Please design the piece that joins the base reducer to the robot's turret; 300 a year. Datum: the base axis, with z = 0 one millimetre above the base's rim, which is 198 mm across.

The reducer's output face is at z = 10: rim 76 mm, twelve M4 threads on a 57 mm circle, the first at 15°. Its 90 mm body lies below, up to z = 7, and flange screw heads inside 110 mm rise to z = 2. A cable sleeve's flange, 39.8 × 2 mm, lies on the output face.

The turret sits at z = 17 with a 100 mm H7 bore, 5 deep. Its M5 screws are on a 180 mm circle at 0°, 180° and 23° either side of both, and at (±22, ±86). A 6 mm dowel is at (-45, -55).

Peak torque is 137 N m. At ±167° something at the front (-x) must meet a fixed stop, whose faces lie 15 mm either side of its middle at radius 100 to 110, with about 7.3 kN. The base's zero notch, for a 4 mm blade, is at +y.

The piece has accurate faces on both sides and little free shape, so I mill it from 6061-T6 plate. A casting would need nearly every face machined anyway.

It is a 198 mm disc, 17 mm thick, flush with the base. Stepped recesses underneath clear the flange screws and the body, and end in a 76 mm seat that centres the output. The web above is 10 mm thick with the turret's pilot, 3 mm high, included. At 137 N m each M4 carries 137 / 0.0285 / 12 = 400 N, well within what its clamping holds by friction. A 40 mm recess traps the sleeve's flange, and a 35 mm bore lets the cables up.

The stop is a lug, 14 mm wide and as thick as the disc, out to radius 110. With the force at 105 mm it bends at 7,300 × 6 / (17 × 14² / 6) = 79 MPa, well below yield. Its roots have 3.5 mm fillets. The M5 threads are 12 mm deep and stay blind. A notch at +y takes the zeroing blade.

CAD program (FreeCAD, mm):

```python
"""Turntable."""

import math
import FreeCAD as App
import Part
from FreeCAD import Vector

STOCK = 2
LEAD_IN = 0.5
ZERO_NOTCH = (4, 2.5, 4)
BASE_D = 198
J1_SEAT = 164
TABLE_Z, TABLE_T, TABLE_PILOT, LUG_R, LUG_W = 175, 17, (100, 3), 110, 14
TURRET_BOLTS = 180

R1_FLANGE = 110
R1_BODY = 90
R1_FACE = 21  # z of the output's face
R1_OUT = 76
R1_OUT_CIRCLE, R1_OUT_COUNT, R1_OUT_SCREW = 57, 12, 4
OUT_PILOT = 2
PITCH = {3: 0.5, 4: 0.7, 5: 0.8, 6: 1, 8: 1.25, 10: 1.5}
CLEAR = {3: 3.4, 4: 4.5, 5: 5.5, 6: 6.6, 8: 9}
WAYS = {"+Z": Vector(0, 0, 1), "-Z": Vector(0, 0, -1)}


def ring(circle, count, start=0):
    return [polar(circle / 2, start + 360 * k / count) for k in range(count)]


def polar(radius, angle):
    return radius * math.cos(math.radians(angle)), radius * math.sin(math.radians(angle))


def corners(u, v):
    return [(a * u, b * v) for a, b in ((1, 1), (-1, 1), (-1, -1), (1, -1))]


def holes(side, level, points, d, depth, kind="drill"):
    """Like holes that are cut from one side, their mouths at a level. kind: drill, tap, ream, pocket (flat floor) or seat (bored H7, with a lead-in)."""
    inward = WAYS[side] * -1
    drill, deep = d, depth
    if kind == "tap":
        drill, deep = round(d - PITCH[d], 1), depth + 2.5 * PITCH[d]
    elif kind == "ream":
        drill, deep = round(d - 0.2, 1), depth + 1
    tools = []
    for x, y in points:
        mouth = Vector(x, y, level)
        tools.append(Part.makeCylinder(d / 2, depth, mouth, inward))
        if kind == "seat":
            tools.append(Part.makeCone(d / 2 + LEAD_IN, d / 2, LEAD_IN, mouth, inward))
        if drill < d:
            tools.append(Part.makeCylinder(drill / 2, deep, mouth, inward))
        if kind not in ("pocket", "seat"):
            tip = drill / 2 / math.tan(math.radians(70))
            tools.append(Part.makeCone(drill / 2, 0, tip, mouth + inward * deep, inward))
    return tools


def zero_notch(radius):
    """In the +y side of a link's rim."""
    width, depth, length = ZERO_NOTCH
    y = radius - depth + width / 2
    end = Part.makeCylinder(width / 2, length, Vector(0, y, 0))
    mouth = Part.makeBox(width, width, length, Vector(-width / 2, y, 0))
    return [end.fuse(mouth).removeSplitter()]


J1_FACE = J1_SEAT + R1_FACE - TABLE_Z
WEB = TABLE_T + TABLE_PILOT[1] - J1_FACE
SLEEVE_FLANGE = (40, 2)
TURRET_SCREWS = [polar(TURRET_BOLTS / 2, middle + turn) for middle in (0, 180) for turn in (-23, 0, 23)]
TURRET_SIDE_SCREWS = corners(22, 86)
TURRET_PIN = [(-45, -55)]
TABLE_CUTS = {
    "room for the flange screws": holes("-Z", 0, [(0, 0)], R1_FLANGE + 2, 3.5, "pocket"),
    "room for the reducer": holes("-Z", 0, [(0, 0)], R1_BODY + 2, J1_FACE - OUT_PILOT, "pocket"),
    "output pilot": holes("-Z", J1_FACE - OUT_PILOT, [(0, 0)], R1_OUT, OUT_PILOT, "seat"),
    "output screws": holes("-Z", J1_FACE, ring(R1_OUT_CIRCLE, R1_OUT_COUNT, 180 / R1_OUT_COUNT), CLEAR[R1_OUT_SCREW], WEB + STOCK + 0.5),
    "sleeve flange": holes("-Z", J1_FACE, [(0, 0)], SLEEVE_FLANGE[0], SLEEVE_FLANGE[1], "pocket"),
    "cable bore": holes("-Z", J1_FACE, [(0, 0)], SLEEVE_FLANGE[0] - 5, WEB + 0.5, "pocket"),
    "zero notch": zero_notch(BASE_D / 2),
    "turret screws": holes("+Z", TABLE_T, TURRET_SCREWS + TURRET_SIDE_SCREWS, 5, 12, "tap"),
    "turret pin": holes("+Z", TABLE_T, TURRET_PIN, 6, 7, "ream"),
}

lug = Part.makeBox(LUG_R, LUG_W, TABLE_T, Vector(-LUG_R, -LUG_W / 2, 0))
lug = lug.makeFillet(1, [e for e in lug.Edges if e.BoundBox.ZLength > TABLE_T / 2 and e.CenterOfMass.x < -LUG_R / 2])

table = Part.makeCylinder(BASE_D / 2, TABLE_T).fuse(lug).removeSplitter()
table = table.makeFillet(3.5, [e for e in table.Edges if e.BoundBox.ZLength > TABLE_T / 2 and -BASE_D / 2 < e.CenterOfMass.x < 0])

pilot = Part.makeCylinder((TABLE_PILOT[0] - 0.04) / 2, TABLE_PILOT[1], Vector(0, 0, TABLE_T))
pilot = pilot.makeChamfer(LEAD_IN, [e for e in pilot.Edges if e.CenterOfMass.z > TABLE_T + TABLE_PILOT[1] - 0.01])
table = table.fuse(pilot).removeSplitter()

for tools in TABLE_CUTS.values():
    for tool in tools:
        table = table.cut(tool)

result = table.removeSplitter()
Part.show(result)
```
